Two flat cable loops, each of five 6 mm cables side by side, roll out and back behind a steel deck as two gantries travel. They need a surface to lie on.

Measure x from the deck's middle and y backward from its rear edge, at the level of its top. The cables' centre line is at y = 23. Each loop is held at x = -354 or 354 by a clamp 12 mm long in x and 42 mm wide, with two M3 screws, at y = 5 and 41. The deck has M4 threads at y = -7, at x = -385, -290, 30, 200 and 385. A motor drive stands on the deck from x = -258 to -38 and reaches back to y = -5. The rear door is at y = 57.

The load is a few newtons, repeated all day. The surface must not wear the cable jackets. One per machine, 200 a year.

A flat plate is enough: the cables weigh little, and lie just behind the deck. I choose 3 mm galvanised steel, laser-cut. It needs no paint that rolling cables could rub off, and it is thick enough to take the clamps' M3 threads directly, six turns each.

The plate is 800 mm long, so it runs 40 mm past each clamp. It reaches from y = -14 to 48: the front strip lies on the deck for the five screws, and the back carries the full width of the clamps and stays 9 mm off the door.

The drive stands in the way of that front strip. A notch from x = -265 to -30 cuts it back to y = -2, which leaves 3 mm to the drive. The neighbouring screws at x = -290 and 30 hold the plate on either side.

The part in CadQuery (millimetres):

```python
"""Cable shelf. Here y is measured from the machine's middle, so the deck's rear edge lies at y = 541; the deck's top is z = 0."""

import cadquery as cq

SIDES = (-1, 1)
CLEARANCE = {2.5: 2.9, 3: 3.4, 4: 4.5, 5: 5.5, 6: 6.6, 8: 9, 10: 11}  # ISO 273 medium
X_REACH = 600
X_OVERLAP = 50
OVERTRAVEL = 6  # from a gantry's last working place to its bumper
X_END = X_REACH + OVERTRAVEL
REAR_RAIL_Y = 426
DECK_W = 230
LOOP_CLAMP = (12, 42, 10)
LOOP_BOLT = 18
LOOP_Y = 564
LOOP_ARM_X = -76
LOOP_SHELF_HALF = 400
LOOP_SHELF_T = 3
LOOP_FIXED_X = (X_END - X_OVERLAP) / 2 - LOOP_ARM_X
LOOP_EDGE, LOOP_NOTCH = LOOP_CLAMP[1] / 2 + 2, (-265, -30)  # the shelf is notched for the motor drive on the deck
LOOP_SHELF_BOLTS = [(x, REAR_RAIL_Y + DECK_W / 2 - 7) for x in (-385, -290, 30, 200, 385)]

front, back, notch, half = REAR_RAIL_Y + DECK_W / 2 - 14, LOOP_Y + LOOP_EDGE + 2, REAR_RAIL_Y + DECK_W / 2 - 2, LOOP_SHELF_HALF

shelf = (
    cq.Workplane("XY")
    .polyline([
        (-half, front),
        (LOOP_NOTCH[0], front),
        (LOOP_NOTCH[0], notch),
        (LOOP_NOTCH[1], notch),
        (LOOP_NOTCH[1], front),
        (half, front),
        (half, back),
        (-half, back),
    ])
    .close()
    .extrude(LOOP_SHELF_T)
)

# the notch's corners, then the shelf's own
shelf = shelf.edges("|Z").edges("not (<X or >X)").fillet(3)
shelf = shelf.edges("|Z and (<X or >X)").fillet(5)

shelf = (
    shelf.faces(">Z").workplane(origin=(0, 0, 0))
    .pushPoints(LOOP_SHELF_BOLTS)
    .hole(CLEARANCE[4])
    .faces(">Z").workplane(origin=(0, 0, 0))
    .pushPoints([(s * LOOP_FIXED_X, LOOP_Y + t * LOOP_BOLT) for s in SIDES for t in SIDES])
    .hole(3)
)

result = shelf
```
